Each blade of a drone's rotor hangs on one screw and must swing on it by a light touch, even with the screw fully tight.
- Datum: top face of the motor's bell, z = 0.
- Bell: tapped M1.6 x 0.35 down to z −2.3, with the first 0.4 mm opened to 1.7 mm. The motor's winding begins at z −2.6.
- Blade: bore 2.55 mm through a floor 3.1 mm thick, then a recess 4.45 mm across and 1.2 mm deep.
- Spin pulls the blade sideways with up to 61 N, centred about 1.65 mm above the bell.
- Owners change broken blades with a small cross-head screwdriver.
- Eight on each aircraft, 800,000 a year.

The screw has to clamp the bell but not the blade, so it needs a shoulder. Mine is 2.4 mm across and 3.3 mm long, 0.2 mm longer than the blade's floor is thick. The shoulder's end seats on the bell and the head never clamps the blade.

The side pull tries to tip the screw over the shoulder's edge. To keep it seated takes 61 × 1.65 / 1.2 = 84 N of clamping, or 66 MPa in an M1.6 thread, which low-carbon steel holds easily.

With a bare thread, vibration and the swinging blade could work the screw loose, and a thrown blade can hurt someone. So the thread carries a low-strength locking varnish, put on dry, with capsules of adhesive that burst as the screw is driven. At about 5 MPa over 1.6 mm of full thread it holds π × 1.6 × 1.6 × 5 × 0.8 = 32 N mm. The blade, swinging under full pull with a friction of 0.3, turns the screw with at most 61 × 0.3 × 1.2 = 22 N mm. A small screwdriver still breaks the varnish. It stays off the shoulder, where it would glue the blade. It holds only once, so each spare blade is packed with a freshly varnished screw, and a note to let it set for a day before flying.

At 800,000 a year turning would waste time and bar, so it is cold headed in two blows and the thread is rolled, then the screw is blackened, degreased and varnished. The head is 4.2 mm across and 1.1 mm high, to lie in the recess. Its cross recess is 0.9 mm deep. The thread is 2.2 mm long and stops 0.4 mm short of the winding. Its run-out under the shoulder falls in the bell's opened mouth.

The part in CadQuery (millimetres):

```python
"""Blade screw."""

import cadquery as cq

MOTOR_THREAD = 1.6
SHOULDER_D = 2.4
SHOULDER_L = 3.3
BLADE_HEAD_D = 4.2
BLADE_HEAD_H = 1.1
BLADE_THREAD_L = 2.2  # carries locking varnish, which stays off the shoulder
BLADE_RECESS = (2.4, 0.6, 0.9)  # cross recess: span, width, depth


def cross(span, width):
    a, b = span / 2, width / 2
    return [
        (round(x * c - y * s, 3), round(x * s + y * c, 3))
        for c, s in ((1, 0), (0, 1), (-1, 0), (0, -1))
        for x, y in ((a, -b), (a, b), (b, b))
    ]


def blade_screw_profile(shank):
    """(r, z) from the tip to the middle of the head; the shoulder seats on z = 0."""
    top, r = SHOULDER_L + BLADE_HEAD_H, BLADE_HEAD_D / 2
    return [
        (0, -BLADE_THREAD_L),
        (shank / 2 - 0.15, -BLADE_THREAD_L),
        (shank / 2, 0.2 - BLADE_THREAD_L),
        (shank / 2, 0),
        (SHOULDER_D / 2, 0),
        (SHOULDER_D / 2, SHOULDER_L),
        (r, SHOULDER_L),
        (r, top - 0.35),
        (r - 0.35, top),
        (0, top),
    ]


screw = (
    cq.Workplane("XZ")
    .polyline(blade_screw_profile(MOTOR_THREAD))
    .close()
    .revolve(360, (0, 0), (0, 1))
)
recess = (
    cq.Workplane("XY")
    .workplane(offset=SHOULDER_L + BLADE_HEAD_H)
    .polyline(cross(*BLADE_RECESS[:2]))
    .close()
    .extrude(-BLADE_RECESS[2])
)

result = screw.cut(recess)
```
